- Job: moves a breaker truck 200 mm into its cubicle when an operator cranks clockwise, in at most 25 turns.
- Datum: the thrust face, with + toward the operator. The screw turns in a beam fixed to the cubicle.
- On the + side, all with 16 mm bores: a thrust collar from 0 to 22.4, a bearing from 22.5 to 37.5, and a retaining collar centred at 43.8 with a 5 mm cross pin.
- The crank has a 12 mm square socket and starts at 55.
- The nut is fixed to the truck, is 30 mm long and has a 15 mm bore inside its thread. It lies from −34.5 to −4.5 at the start and 200 mm further back at the end.
- Behind the nut's last place, a separate 18 mm tail is pinned on, 258.5 mm behind the datum.
- The truck's wall has a 22 mm hole for the screw.
- Load: 1500 N in use; 25 N m on a forced crank.
- Indoor, greased; 1500 a year.

Clockwise cranking has to push the nut away from the operator, so the thread is left-handed. Tr20 with two starts and 10 mm lead covers 200 mm in 20 turns.

The screw is turned from C45 and zinc plated. Its weakest place under the crank is the 12 mm square: 25 N m / (0.208 × 12³) = 70 MPa of shear, which C45 carries easily.

The thread is 220 mm long and runs out into a 13.8 mm relief, below its root. At the start, the relief leaves 20.5 mm of the nut engaged. A 20 mm land in front of the relief forms the thrust face, and the 15.9 mm journal runs on from there through both collars and the bearing.

The 18 mm tail could not pass the nut's 15 mm bore. The screw therefore ends in a 12 mm spigot, 30 mm long and cross-drilled 4 mm, which goes through first and takes the tail afterwards.

The part in build123d (millimetres):

```python
"""Lead screw. Along z, with + toward the operator; the datum, the thrust face, is at z = 277.5.
The square takes the racking crank, and the land behind the journal bears on the thrust collar"""

from math import ceil, radians, sin, tan
from build123d import *

TRAY_T = 2
TRAY_X1 = 275
BEAM_X1 = 303
RACK_TRAVEL = 200
RACK_LEAD = 10
SCREW_D = 20
THREAD_DEPTH = 2.75
THREAD_ROOT_W = 1.8
NUT_L = 30
BLOCK_L = 20
NUT_X = TRAY_X1 - TRAY_T - NUT_L
BLOCK_X = NUT_X - RACK_TRAVEL - BLOCK_L
THREAD_X0, THREAD_X1, THREAD_RELIEF_D = BLOCK_X + BLOCK_L + 0.5, TRAY_X1 - 11.5, 13.8
THRUST_X0 = TRAY_X1 + 2.5
THRUST_LAND = 3
TAIL_SPIGOT_D, TAIL_SPIGOT_L, TAIL_PIN_X = 12, 30, BLOCK_X - 4
SCREW_BEARING_T, SCREW_JOURNAL_D, SCREW_COLLAR_L, SCREW_END_X, SQUARE, SQUARE_L = 12, 16, 12, 344, 12, 18
SCREW_COLLAR_X, SCREW_JOURNAL_R = BEAM_X1 + SCREW_BEARING_T + 0.3 + SCREW_COLLAR_L / 2, SCREW_JOURNAL_D / 2 - 0.04
CUT = Mode.SUBTRACT


def xz(y=0.0):
    return Plane.XZ.offset(-y)


def yz(x=0.0):
    return Plane.YZ.offset(x)


def outline(points, plane=Plane.XY):
    """A sketch through corners (u, v), or (u, v, radius) where they are round."""
    corners = []
    for before, here, after in zip(points[-1:] + points[:-1], points, points[1:] + points[:1]):
        p, r = Vector(*here[:2]), here[2] if len(here) > 2 else 0
        a, b = (Vector(*before[:2]) - p).normalized(), (Vector(*after[:2]) - p).normalized()
        half = radians(a.get_angle(b)) / 2
        corners.append([p + a * (r / tan(half)), p + (a + b).normalized() * (r / sin(half) - r), p + b * (r / tan(half))] if r else [p])
    with BuildSketch(plane) as sketch:
        with BuildLine():
            for corner, following in zip(corners, corners[1:] + corners[:1]):
                if len(corner) == 3:
                    ThreePointArc(*corner)
                if (corner[-1] - following[0]).length > 1e-6:
                    Line(corner[-1], following[0])
        make_face()
    return sketch.sketch


def circles(places, d, plane=Plane.XY):
    with BuildSketch(plane) as sketch:
        with Locations(*places):
            Circle(d / 2)
    return sketch.sketch


def windows(places, w, h, r=0.0, plane=Plane.XY):
    """Rectangles about the places; with r half the narrow side they are slots."""
    with BuildSketch(plane) as sketch:
        with Locations(*places):
            if 2 * r == min(w, h):
                SlotOverall(max(w, h), 2 * r, rotation=90 * (h > w))
            elif r:
                RectangleRounded(w, h, r)
            else:
                Rectangle(w, h)
    return sketch.sketch


def section(points):
    """Half the section of a round piece about z: corners (radius, z)."""
    return outline(points, Plane.XZ)


def thread_grooves(crest, way, z0, z1):
    """Both starts of the left-hand trapezoidal thread, cut from the radius crest inward (way -1) or outward; a groove crosses +x at z0."""
    root, mouth = crest + way * THREAD_DEPTH, crest - way * 0.5
    narrow, wide = THREAD_ROOT_W / 2, THREAD_ROOT_W / 2 + (THREAD_DEPTH + 0.5) * tan(radians(15))
    with BuildPart(mode=Mode.PRIVATE) as turn:
        with BuildLine() as way_round:
            Helix(RACK_LEAD, RACK_LEAD, crest, lefthand=True)
        sweep(section([(root, -narrow), (mouth, -wide), (mouth, wide), (root, narrow)]), way_round.wire(), is_frenet=True)
    return [Pos(0, 0, z0 + k * RACK_LEAD) * Rot(0, 0, start) * turn.part for k in range(ceil((z1 - z0) / RACK_LEAD)) for start in (0, 180)]


THREAD_END_X = THREAD_X1 + 3  # in the relief
THREAD_START_X = THREAD_END_X - RACK_LEAD * ceil((THREAD_END_X - THREAD_X0 + 2) / RACK_LEAD)


def lead_screw_section():
    spigot, crest, journal, end = TAIL_SPIGOT_D / 2 - 0.025, SCREW_D / 2, SCREW_JOURNAL_R, THREAD_X0 - TAIL_SPIGOT_L
    relief, land = THREAD_RELIEF_D / 2, THRUST_X0 - THRUST_LAND
    return [(0, end), (spigot - 0.5, end), (spigot, end + 0.5), (spigot, THREAD_X0), (crest, THREAD_X0), (crest, THREAD_X1), (relief, THREAD_X1), (relief, land),
            (crest, land), (crest, THRUST_X0), (journal, THRUST_X0), (journal, SCREW_END_X - 1), (journal - 1, SCREW_END_X), (0, SCREW_END_X)]


grooves = thread_grooves(SCREW_D / 2, -1, THREAD_START_X, THREAD_END_X)
with BuildPart() as part:
    revolve(section(lead_screw_section()))
    for plane in (xz(), yz()):
        extrude(windows([(-SQUARE, SCREW_END_X), (SQUARE, SCREW_END_X)], SQUARE, 2 * SQUARE_L, SQUARE / 2, plane), SCREW_D, both=True, mode=CUT)
    for x, d in ((SCREW_COLLAR_X, 5), (TAIL_PIN_X, 4)):
        extrude(circles([(0, x)], d, xz()), SCREW_D, both=True, mode=CUT)
    add(grooves, mode=CUT)

result = part.part
```
